- In a turn-counting encoder, this wheel makes 24/23 of a turn for each turn of the motor. A sensor reads a magnet on its end.
- Datum: the deck on which the wheel stands; z up.
- Pinion: 24 teeth, module 0.5, 20°, brass, toothed from z 1 to 4; centre distance 11.75.
- Axle: a fixed 2.5 steel dowel up to z 5.5.
- Magnet: 3 diameter x 1.5, its top at z 9.8. Keep the axle's steel away from it.
- Sensor board: underside at z 12.
- Cage over the wheel: ceiling at z 4.2, with a 7 mm hole round the axle's line up to z 6.5.
- Speed 3,130 rpm, practically no torque, no lubrication planned.
- 400 pieces a year.

A ratio of 24/23 from a 24-tooth pinion means 23 teeth: 11.5 mm pitch diameter and 12.5 over the tips. With no torque and no lubricant, acetal runs well on both brass and steel. The blank is turned and the teeth are hobbed; 400 a year doesn't call for a mould.

The teeth are 3 mm wide, level with the pinion's. A 6 mm foot, 1 mm high, holds them off the deck, and the cage's ceiling leaves 0.2 mm of play above them. The hub is also 6 mm, so it passes the cage's hole with 0.5 mm all round.

The bore is 2.6 mm, 0.1 more than the axle, and blind. The dowel ends 2.8 mm below the magnet, and 1.2 mm of solid plastic is left above the drill's point. The magnet is pressed into a 2.9 mm pocket, flush with the hub's top, and needs no glue.

CAD program (FreeCAD, mm):

```python
"""Small encoder wheel. Here z = 0 is the lower face of the teeth, 1 mm above the deck; z up."""

import math

import FreeCAD as App
import Part
from FreeCAD import Vector

EDGE = 0.3
HOUSING_L = 66
SHIELD_L = 6
DECK_X = HOUSING_L + SHIELD_L
MODULE = 0.5
BACKLASH = 0.08
WHEEL_TEETH = (25, 23)
GEAR_X, GEAR_FACE, GEAR_L = DECK_X + 1, 3, 8.8
WHEEL_HUB = 6
WHEEL_BORE = 2.6
WHEEL_BORE_L = 6
WHEEL_MAGNET = (3, 1.5)
WHEEL_MAGNET_SEAT = WHEEL_MAGNET[0] - 0.1
DRILL_POINT = 140


def chamfered(*corners):
    """A turned outline as (diameter, z) points; a third number is the chamfer at that corner."""
    points = []
    for k, (d, z, *size) in enumerate(corners):
        if not size:
            points.append((d, z))
            continue
        for other in (corners[k - 1], corners[(k + 1) % len(corners)]):
            run = math.hypot((other[0] - d) / 2, other[1] - z)
            points.append((d + (other[0] - d) * size[0] / run, z + (other[1] - z) * size[0] / run))
    return points


def turned(points):
    section = [Vector(d / 2, 0, z) for d, z in points]
    face = Part.Face(Part.makePolygon(section + section[:1]))
    return face.revolve(Vector(0, 0, 0), Vector(0, 0, 1), 360)


def point_of(d):
    return d / 2 / math.tan(math.radians(DRILL_POINT / 2))


def reamed_hole(d, depth):
    core, drilled = round(d - 0.1, 1), depth + 0.6
    return turned([(0, 0), (d, 0), (d, -depth), (core, -depth), (core, -drilled), (0, -drilled - point_of(core))])


def gear_section(teeth):
    """Involute teeth at 20 degrees, one of them on +x."""
    pitch_r = MODULE * teeth / 2
    base, root, tip = pitch_r * math.cos(math.radians(20)), pitch_r - 1.25 * MODULE, pitch_r + MODULE

    def involute(r):
        return math.tan(math.acos(base / r)) - math.acos(base / r)

    def half(r):
        return (math.pi * MODULE / 2 - BACKLASH) / (2 * pitch_r) + involute(pitch_r) - involute(max(r, base))

    def spot(r, side, n):
        angle = 2 * math.pi * n / teeth + side * half(r)
        return Vector(r * math.cos(angle), r * math.sin(angle), 0)

    edges = []
    for k in range(teeth):
        gap = 2 * math.pi * (k + 0.5) / teeth
        root_mid = Vector(root * math.cos(gap), root * math.sin(gap), 0)
        edges += [
            Part.LineSegment(spot(root, -1, k), spot(base, -1, k)).toShape(),
            Part.Arc(spot(base, -1, k), spot(pitch_r, -1, k), spot(tip, -1, k)).toShape(),
            Part.Arc(spot(tip, -1, k), spot(tip, 0, k), spot(tip, 1, k)).toShape(),
            Part.Arc(spot(tip, 1, k), spot(pitch_r, 1, k), spot(base, 1, k)).toShape(),
            Part.LineSegment(spot(base, 1, k), spot(root, 1, k)).toShape(),
            Part.Arc(spot(root, 1, k), root_mid, spot(root, -1, k + 1)).toShape(),
        ]
    return Part.Face(Part.Wire(edges))


WHEEL_FOOT = GEAR_X - DECK_X


def wheel_profile(rim):
    return chamfered((0, -WHEEL_FOOT), (WHEEL_HUB, -WHEEL_FOOT), (WHEEL_HUB, 0), (rim, 0), (rim, GEAR_FACE), (WHEEL_HUB, GEAR_FACE), (WHEEL_HUB, GEAR_L, EDGE), (0, GEAR_L))


teeth = WHEEL_TEETH[1]

wheel = gear_section(teeth).extrude(Vector(0, 0, GEAR_FACE))
wheel = wheel.fuse(turned(wheel_profile(WHEEL_HUB + 1))).removeSplitter()

bore = reamed_hole(WHEEL_BORE, WHEEL_BORE_L)
bore.Placement = App.Placement(Vector(0, 0, -WHEEL_FOOT), App.Rotation(Vector(1, 0, 0), 180))
magnet_seat = Part.makeCylinder(WHEEL_MAGNET_SEAT / 2, WHEEL_MAGNET[1], Vector(0, 0, GEAR_L - WHEEL_MAGNET[1]))
wheel = wheel.cut(bore).cut(magnet_seat)

result = wheel
Part.show(result)
```
